The hand lever of a portable machine works its hold-down and is also what the machine is carried by. Take its pivot as zero. It is screwed to a 10 mm thick upright tab by two M5 screws, 36 and 52 mm above the pivot, put in through the tab. The handgrip's M10 screw is 94 mm forward and 217 mm up, and the grip stands 85 mm out to the tab's side.

Beside the tab's face there is 8 mm of room before a control box. A cover plate on the deck below reaches 24.2 mm above the pivot. The lever swings forward by 21.6 degrees. Carrying puts 120 N upwards on the grip, working it about 50 N. We need 150 a year.

An 8 mm gap and a load that acts to one side call for a flat steel plate. I laser cut it from 6.35 mm S355, which leaves 1.65 mm to the box and enough depth for M5 threads, so no nuts are needed.

The foot runs straight up over both screws, then turns through a 70 mm bend towards the grip. A straight bar of this width from pivot to grip would miss both screws. The width is 24 mm. At the upper screw hole, 120 N × 94 mm bends it edgewise at about 19 MPa. The grip's offset of 46 mm bends it flatwise at about 43 MPa. Together that is 62 MPa, far below yield.

The rounded foot stays 26 mm above the pivot at full swing, so it clears the deck.

The part in build123d (millimetres):

```python
"""Lever. Flat, about its pivot."""

from build123d import *

CLEARANCE = {3: 3.4, 4: 4.5, 5: 5.5, 6: 6.6, 8: 8.5, 10: 10.5}
LEVER_T = 6.35
LEVER_W = 24
LEVER_KNEE_Z = 142
LEVER_BEND_R = 70
LEVER_FOOT_Z = 81
GRIP_AT = (-71, 257)
PIVOT_X = 23
PIVOT_Z = 40
TAB_HOLES = (36, 52)
PX = (1, 0, 0)
PY = (0, 1, 0)
NZ = (0, 0, -1)
DOWN = (Align.CENTER, Align.CENTER, Align.MAX)
CUT = Mode.SUBTRACT


def on(out, points):
    """Places at these points whose z axes point along out."""
    return [Plane(p, x_dir=PY if out[0] else PX, z_dir=out).location for p in points]


def drill(places, d, depth, point=False, mouth=0):
    with Locations(*places):
        Cylinder(d / 2, depth, align=DOWN, mode=CUT)
        if mouth:
            Cone(d / 2, d / 2 + mouth, mouth, align=DOWN, mode=CUT)
    if point:
        with Locations(*[p * Pos(0, 0, -depth) for p in places]):
            Cone(0, d / 2, 0.3 * d, align=DOWN, mode=CUT)


foot, knee, grip = ((x - PIVOT_X, z - PIVOT_Z) for x, z in ((PIVOT_X, LEVER_FOOT_Z), (PIVOT_X, LEVER_KNEE_Z), GRIP_AT))
with BuildPart() as part:
    with BuildSketch():
        with BuildLine():
            FilletPolyline(foot, knee, grip, radius=LEVER_BEND_R)
            offset(amount=LEVER_W / 2)
        make_face()
    extrude(amount=LEVER_T)
    drill(on(NZ, [(*grip, 0)]), CLEARANCE[10], LEVER_T)
    drill(on(NZ, [(0, r, 0) for r in TAB_HOLES]), 5, LEVER_T)

result = part.part
```
